- Closes the left side of a paddy machine's front gearbox and carries that side's axle tube.
- Datum: joint face z = 0, outward positive; origin on the axle's axis, x forward.
- Case flange: a taut outline round radius 119 at (0, 0) and radius 50 at (−227, ±69). Ten M8 threads, equally spaced 10 mm inside it, start at (109, 0). 8 mm dowels stand midway between threads 2 and 3, and 9 and 10.
- Bearings enter from z = 0: 68 × 15 at (0, 0), 47 × 14 at (−108, 0). Each needs a 0.5 to 1.5 mm shim and 0.2 to 0.4 mm of float.
- Axle flange at z = 25: 106 across, spigot 61.95 × 8, four M10 at 45° and two 12 mm pins at 0°, on an 88 mm circle; pins enter 14 mm.
- Hydrostatic unit at z = 25: spigot 61.95 at (−198, 0), M10 at (−162, −55.4) and (−234, 55.4). Its 47.5 mm pinion passes through.
- Axle bending 1.4 kN m. Oil inside, mud outside.
- 60 a year.

Sixty a year with thick bosses on a flat plate suits a sand casting in A356, milled on its faces and bores.

The plate is 12 mm thick. One 25 mm boss runs from the axle to the hydrostatic unit and takes in the countershaft's bearing between them, so the loaded seats stand on one stiff island. It has 1.5° of draft and 3 mm root radii.

Under 1.4 kN m the axle flange tips on its edge and pulls about 7.8 kN on each of the two far bolts. Their threads are 18 mm deep. The core drill stops 4 mm short of the inside, so no thread leaks oil.

The bearing seats are 16.3 and 15.3 mm deep, which leaves room for a 1 mm shim and 0.3 mm of float. They are bored to slide, because the cover closes over fitted bearings. Both 62 mm bores go right through, for the half shaft and the pinion. Spot faces seat the rim bolts, and two jacking threads part the sealed joint.

The model, in build123d:

```python
"""Gearbox cover."""

import math
from build123d import *

CUT = Mode.SUBTRACT


def sin(degrees):
    return math.sin(math.radians(degrees))


def cos(degrees):
    return math.cos(math.radians(degrees))


def polar(radius, degrees, centre=(0, 0)):
    return centre[0] + radius * cos(degrees), centre[1] + radius * sin(degrees)


def circle_of(diameter, count, first=45, centre=(0, 0)):
    return [polar(diameter / 2, first + 360 * k / count, centre) for k in range(count)]


WHEELBASE = 1100
INPUT_STAGE, DIFF_STAGE, FINAL_STAGE, STEERING_STAGE = (2.5, 17, 55), (3, 20, 52), (3, 20, 72), (2.5, 17, 85)  # module, teeth, teeth
INPUT_SPAN, DIFF_SPAN, FINAL_SPAN, STEERING_SPAN = (m * (a + b) / 2 for m, a, b in (INPUT_STAGE, DIFF_STAGE, FINAL_STAGE, STEERING_STAGE))
HOUSED = 0.02
SLIDING, LEAD_IN = 0.01, 1  # a cover that closes over its bearings is bored H7
FLOAT_SHIM, END_FLOAT = 1, 0.3  # behind each of those bearings a shim of 0.5 to 1.5 is picked to leave 0.2 to 0.4 of end float
COUNTER_Y = WHEELBASE - DIFF_SPAN
INPUT_Y = COUNTER_Y - INPUT_SPAN
BEARINGS = {6204: (20, 47, 14), 6205: (25, 52, 15), 6207: (35, 72, 17), 6008: (40, 68, 15),
            32005: (25, 47, 15), 30206: (30, 62, 17.25), 32010: (50, 80, 20), 32912: (60, 85, 17)}
PITCH = {3: 0.5, 4: 0.7, 5: 0.8, 6: 1, 8: 1.25, 10: 1.5, 12: 1.75, 13.157: 1.337, 16: 1.5, 20.955: 1.814, 25: 1.5, 60: 2}
DRAFT = 1.5
RIM = 18
LID = 12
SPOT_FACE = 10
BOSS = 25
ROOT = 3
JOINT_BOLTS, JOINT_PINS, JOINT_BORE = circle_of(88, 4), circle_of(88, 2, 0), 62  # for the axle tube's flange; the hydrostatic unit's spigot has the same bore
JOINT_PIN = (12, 24)
JOINT_FLANGE = 10
GEARBOX_SKIN = [(0, 0, 101), (-227, 69, 32), (-227, -69, 32)]
HST_BOLTS = circle_of(132, 2, 57)


def band(circles, grow=0):
    """The line of a taut band round circles (x, y, r), listed anticlockwise; a negative r presses from outside."""
    circles = [(Vector(x, y), r + grow) for x, y, r in circles]
    normals = []
    for (a, ra), (b, rb) in zip(circles, circles[1:] + circles[:1]):
        normals.append(math.degrees(math.atan2((b - a).Y, (b - a).X) - math.acos((ra - rb) / (b - a).length)))
    edges = []
    for k, (centre, r) in enumerate(circles):
        come, go, (after, r_after) = normals[k - 1], normals[k], circles[(k + 1) % len(circles)]
        sweep_angle = (go - come) % 360 - (360 if r < 0 else 0)
        arc = [centre + Vector(polar(r, come + sweep_angle * f)) for f in (0, 0.5, 1)]
        edges += [Edge.make_three_point_arc(*arc), Edge.make_line(arc[2], after + Vector(polar(r_after, go)))]
    return Wire(edges)


def wrap(circles, grow=0):
    return Face(band(circles, grow))


def prism(face, z0, z1, plane=Plane.XY, mode=Mode.ADD, taper=0):
    extrude(plane.offset(z0) * face, z1 - z0, dir=plane.z_dir, taper=taper, mode=mode)


def rounds(d, z0, z1, spots=((0, 0),), plane=Plane.XY, mode=Mode.ADD):
    add([Solid.make_cylinder(d / 2, abs(z1 - z0), Plane(plane.from_local_coords((*spot, min(z0, z1))), plane.x_dir, plane.z_dir)) for spot in spots], mode=mode)


def holes(d, z0, z1, spots=((0, 0),), plane=Plane.XY):
    rounds(d, z0, z1, spots, plane, CUT)


def tapped(d, z0, z1, spots=((0, 0),), plane=Plane.XY):
    """Blind threads from z0 to z1, with the core drilled two pitches further."""
    holes(d, z0, z1, spots, plane)
    holes(core_drill(d), z1, z1 + math.copysign(2 * PITCH[d], z1 - z0), spots, plane)


def bore_for(bearing_number):
    return BEARINGS[bearing_number][1] - HOUSED


def lead_in(d, z0, z1, spots=((0, 0),), plane=Plane.XY):
    """The chamfer at z0 of a bore that runs toward z1."""
    size = LEAD_IN if d > 20 else LEAD_IN / 2
    add([Solid.make_cone(d / 2 + size, d / 2 - size, 2 * size, Plane(plane.from_local_coords((*spot, z0)), plane.x_dir, plane.z_dir * (z1 - z0))) for spot in spots], mode=CUT)


def seats(d, z0, z1, spots=((0, 0),), plane=Plane.XY):
    """Bores for bearings, spigots and dowels, which enter at z0."""
    holes(d, z0, z1, spots, plane)
    lead_in(d, z0, z1, spots, plane)


def core_drill(d):
    return round(d - PITCH[d] + 0.001, 1)


def rim_spots(skin, count):
    """Bolts, two dowels and two jacking threads round a case's flange, alike on both sides of its long axis."""
    line = band(skin, 8)
    start = line.param_at_point(line.intersect(Axis((0, 0, 0), (1, 0, 0))).sort_by(Axis.X)[-1])
    spots = [line.position_at((start + k / count) % 1) for k in [*range(count), 1.5, count - 1.5, 2.3, count - 2.3]]
    spots = [(round(p.X, 1), round(p.Y, 1)) for p in spots]
    return spots[:count], spots[count:-2], spots[-2:]


GEARBOX_RIM = rim_spots(GEARBOX_SKIN, 10)


def drafted(face, height, radius, z=0):
    """A body with the foundry's draft and a rounded top edge."""
    with BuildPart() as part:
        prism(face, z, z + height, taper=DRAFT)
        if radius:
            fillet(part.edges().group_by(Axis.Z)[-1], radius)
    return part.part


def root_fillet(part, z):
    """Round what stands on the face at z."""
    fillet(part.faces().filter_by(Axis.Z).filter_by_position(Axis.Z, z - 0.1, z + 0.1)[0].inner_wires()[0].edges(), ROOT)


def cast_boss(face, z0, z1):
    with BuildPart() as part:
        prism(Face(face.outer_wire().offset_2d(ROOT + 1)), z0 - 1, z0)
        prism(face, z0, z1, taper=DRAFT)
        root_fillet(part, z0)
    return part.part


def cast_cover(face, bosses):
    with BuildPart() as part:
        add(drafted(face, LID, 1))
        add([cast_boss(plan, LID, top) for plan, top in bosses])
    return part.part


def cover_rim(bolts, dowels, jacks):
    holes(9, 0, LID, bolts)
    holes(22, SPOT_FACE, LID + ROOT, bolts)
    seats(8.05, 0, LID, dowels)
    holes(8, 0, LID, jacks)


def tube_joint(face, depth, bore=JOINT_BORE):
    """For an axle tube's flange: a spigot centres it, and two pins take its torque beside the bolts."""
    seats(bore, 0, -depth, plane=face)
    tapped(10, 0, -18, JOINT_BOLTS, face)
    holes(JOINT_PIN[0], 0, JOINT_FLANGE - JOINT_PIN[1] - 1, JOINT_PINS, face)


def sliding_seat(number, spot):
    seats(BEARINGS[number][1] + SLIDING, 0, BEARINGS[number][2] + FLOAT_SHIM + END_FLOAT, [spot])


def axle_mouth(z):
    """In a boss that starts at z: the seat of a 6008 bearing, and the joint of an axle tube."""
    if z:
        seats(bore_for(6008), z, z + BEARINGS[6008][2])
    else:
        sliding_seat(6008, (0, 0))
    tube_joint(Plane.XY.offset(z + BOSS), BOSS)


HST_AT = (INPUT_Y - WHEELBASE, 0)
HST_SEAT_BOLTS = [(HST_AT[0] + x, -y) for x, y in HST_BOLTS]


def gearbox_cover_casting():
    return cast_cover(wrap(GEARBOX_SKIN, RIM), [(wrap([(0, 0, 56), (*HST_SEAT_BOLTS[1], 15), (*HST_AT, 50), (*HST_SEAT_BOLTS[0], 15)]), BOSS)])


with BuildPart() as part:
    add(gearbox_cover_casting())
    cover_rim(*GEARBOX_RIM)
    axle_mouth(0)
    sliding_seat(6204, (-DIFF_SPAN, 0))
    holes(41, 0, 17, [(-DIFF_SPAN, 0)])
    seats(JOINT_BORE, BOSS, 0, [HST_AT])
    tapped(10, BOSS, BOSS - 18.5, HST_SEAT_BOLTS)

result = part.part
```
